The frame is the shin-side member of a four-bar prosthetic knee. It carries the wearer's weight from two pivots down to the tube connection.

Datum: middle of the base, x to the rear, z up.
- Base: a 36 mm steel connector with a 16 mm square pilot, 8 mm long, held by one M8 bolt from above.
- Front pivot at (−16, 14): a 10 mm pin, fast in link ends of 10 mm radius whose inner faces stand ±16.5 mm off the middle. Load 3.2 kN.
- Rear pivot at (48, 137): a 10 mm pin, fast in links at ±16.5 mm. Pull 1.8 kN.
- A damper, 42 mm in diameter with bands of 46 mm, stands on a cross pin at (−16, 50), and reaches from 12 mm below it to 111 mm above. It leans back 3 to 10° and shifts about 4 mm fore and aft.
- From z = 35 up, the front links stand at ±23.5 mm, but their bosses round the damper's pin at ±19.5 mm. The frame is wider than that there, and has to stay behind the bosses.
- Rain, sweat, knocks. 800 a year.

Two pivots and a connector have to be joined around a damper that fills the space between them. The frame therefore runs up behind the damper as a channel, open to the front. It is milled from 7075-T6; at 800 a year that avoids a forging die, and both pivots are bored to one datum.

The trough has 10 mm corner radii, which a stout cutter can reach. It leaves about 3.5 mm of wall behind it near the top. That is a section to watch in the strength test.

The front hub is 30.7 mm wide, which leaves room for a 1 mm thrust washer and 0.15 mm of play each side. It is bored 13 mm for a bronze sleeve. The rear hub is 30.9 mm wide and bored 12 mm for flanged bushes. Round recesses beside the nose clear the link ends. The nose itself is a fork with a 20 mm gap.

In the base, a square pocket 8.4 mm deep clocks the connector, under a 7.6 mm web for the bolt head.

The part in CadQuery (millimetres):

```python
"""Shin frame."""

import math
import cadquery as cq

END_PLAY = 0.05  # beside each thrust face
FREE_PLAY = 0.15  # beside the front pivot's thrust washers
EDGE = 0.4  # lead-in at bores and shaft ends
CLEARANCE = {5: 5.5, 6: 6.6, 8: 9}
PILOT = 16
PILOT_R = 4
PILOT_L = 8.4
BOLT = 8
BOLT_SEAT = 16
BOLT_ROOM = 14
RIM_GAP = 3
PYLON_BARE = 96
ADAPTER_H = 53
ANKLE = (-16, 75)
ANKLE_H = 48
FOOT_PYRAMID_Z = ANKLE[1] + ANKLE_H
FRAME_Z = FOOT_PYRAMID_Z + 2 * (RIM_GAP + ADAPTER_H) + PYLON_BARE
FRONT_LOW_IN_FRAME = (-16, 14)
SIDE_LINK_RUN = (-10, -210)  # from its upper to its lower pivot
HEAD_SPAN = 24
REAR_LINK_L, REAR_LINK_LEAN = 92, 19
FRONT_LOW = (FRONT_LOW_IN_FRAME[0], FRAME_Z + FRONT_LOW_IN_FRAME[1])
FRONT_TOP = (FRONT_LOW[0] - SIDE_LINK_RUN[0], FRONT_LOW[1] - SIDE_LINK_RUN[1])
REAR_TOP = (FRONT_TOP[0] + HEAD_SPAN, FRONT_TOP[1])
REAR_LOW = (REAR_TOP[0] + REAR_LINK_L * math.sin(math.radians(REAR_LINK_LEAN)), REAR_TOP[1] - REAR_LINK_L * math.cos(math.radians(REAR_LINK_LEAN)))
REAR_LOW_IN_FRAME = (REAR_LOW[0], REAR_LOW[1] - FRAME_Z)
PIN = 10
BUSH_WALL = 1  # also the thickness of flanges and thrust washers
BUSH_SEAT = PIN + 2 * BUSH_WALL
LINK_T, NARROW = 6.5, 16.5  # the links' inner faces stand NARROW off the middle
NARROW_HUB = NARROW - BUSH_WALL - END_PLAY
NOSE_HUB = NARROW - BUSH_WALL - FREE_PLAY
SLEEVE_BEARING_D = 13
REAR_END_R = 9.5
FRAME_BASE_R, FRAME_TOP_R, FRAME_SHOULDER = 18, 22.5, (28, 120)  # the back is a leaning cone
FRAME_NOSE_R, FRAME_THROAT, FRAME_RIB_TOP, FRAME_NAPE = 10, (-10, 37, -13), (32, 141, 5), (53, 117, -10)
FRAME_RECESS_R, NOSE_GAP, NOSE_SLOT = 25, 10, (-9, 7)
TROUGH_R, TROUGH_LOW, TROUGH_HIGH = 10, (11, 35, 5), (29.5, 108, 7)  # x, z and half width of the line that its corners are round about
SIDES = (-1, 1)  # outer, inner


def on_pivot(pivot, y, side):
    """A workplane on a cross axis, y off the middle on that side, its z pointing outward."""
    return cq.Workplane(cq.Plane(origin=(pivot[0], side * y, pivot[1]), xDir=(1, 0, 0), normal=(0, side, 0)))


def belt(*pulleys):
    """The side view inside a belt that runs anticlockwise round (u, v, radius); a negative radius is a hollow corner, 0 a sharp one."""
    runs = []
    for (u0, v0, r0), (u1, v1, r1) in zip(pulleys, pulleys[1:] + pulleys[:1]):
        way = math.atan2(v1 - v0, u1 - u0) + math.asin((r0 - r1) / math.hypot(u1 - u0, v1 - v0))
        du, dv = math.sin(way), -math.cos(way)
        runs.append(((u0 + du * r0, v0 + dv * r0), (u1 + du * r1, v1 + dv * r1)))
    outline = cq.Workplane("XZ").moveTo(*runs[0][0])
    for (_, end), (onward, _) in zip(runs, runs[1:] + runs[:1]):
        outline = outline.lineTo(*end)
        if math.dist(end, onward) > 1e-6:
            outline = outline.tangentArcPoint(onward, relative=False)
    return outline.close()


def bearing_seat(body, pivot, half, d=BUSH_SEAT, mouth=BUSH_WALL):
    """The chamfer clears the bend under a bush's flange."""
    for side in SIDES:
        body = body.copyWorkplane(on_pivot(pivot, half, side)).cskHole(d, d + 2 * mouth, 90, depth=2 * half)
    return body


def frame_back(z):
    """Centre and radius of the frame's round back at height z."""
    share = z / FRAME_SHOULDER[1]
    return FRAME_SHOULDER[0] * share, FRAME_BASE_R + (FRAME_TOP_R - FRAME_BASE_R) * share


front, far = FRONT_LOW_IN_FRAME[0] - 2 * FRAME_NOSE_R, 2 * REAR_LOW_IN_FRAME[0]
nape = FRAME_NAPE[0] + FRAME_NAPE[2]

frame = cq.Workplane("XY")
for z in (0, FRAME_SHOULDER[1]):
    x, r = frame_back(z)
    frame = (
        frame.workplane(offset=z)
        .moveTo(x, r)
        .lineTo(front, r)
        .lineTo(front, -r)
        .lineTo(x, -r)
        .threePointArc((x + r, 0), (x, r))
        .close()
    )
frame = frame.loft(ruled=True)

# lug for the rear links
lug = cq.Workplane("XY", origin=(front, 0, FRAME_SHOULDER[1])).box(
    far - front, 2 * NARROW_HUB, FRAME_SHOULDER[1], centered=(False, True, False)
)
side_view = belt(
    (*FRONT_LOW_IN_FRAME, FRAME_NOSE_R),
    (FRONT_LOW_IN_FRAME[0] - FRAME_NOSE_R / 2, 0, 0),
    (nape, 0, 0),
    FRAME_NAPE,
    (*REAR_LOW_IN_FRAME, REAR_END_R),
    FRAME_RIB_TOP,
    FRAME_THROAT,
)
frame = frame.union(lug).intersect(side_view.extrude(far, both=True))

# trough for the cylinder
(x0, z0, half0), (x1, z1, half1) = TROUGH_LOW, TROUGH_HIGH
core = (
    cq.Workplane("XY", origin=(0, 0, z0))
    .polyline([(-far, -half0), (x0, -half0), (x0, half0), (-far, half0)])
    .close()
    .workplane(offset=z1 - z0)
    .polyline([(-far, -half1), (x1, -half1), (x1, half1), (-far, half1)])
    .close()
    .loft(ruled=True)
)
frame = frame.cut(core.shell(TROUGH_R).union(core))

# the nose is a fork
slot = (
    cq.Workplane("XY", origin=(NOSE_SLOT[0] - far / 2, 0, NOSE_SLOT[1] + far / 2))
    .box(far, 2 * NOSE_GAP, far)
    .edges("|X")
    .fillet(NOSE_GAP / 2 + 0.5)
)
frame = frame.cut(slot)

# room for the side links' ends
for side in SIDES:
    frame = frame.cut(on_pivot(FRONT_LOW_IN_FRAME, NOSE_HUB, side).circle(FRAME_RECESS_R).extrude(LINK_T))

frame = bearing_seat(frame, FRONT_LOW_IN_FRAME, NOSE_HUB, SLEEVE_BEARING_D, EDGE)
frame = bearing_seat(frame, REAR_LOW_IN_FRAME, NARROW_HUB)

pilot_pocket = (
    cq.Workplane("XY")
    .box(PILOT, PILOT, PILOT_L, centered=(True, True, False))
    .edges("|Z")
    .fillet(PILOT_R - 0.5)
)
bolt_hole = cq.Workplane("XY").circle(CLEARANCE[BOLT] / 2).extrude(BOLT_SEAT)
bolt_room = cq.Workplane("XY", origin=(0, 0, BOLT_SEAT)).circle(BOLT_ROOM / 2).extrude(FRAME_THROAT[1] - BOLT_SEAT)
frame = frame.cut(pilot_pocket).cut(bolt_hole).cut(bolt_room)

result = frame
```
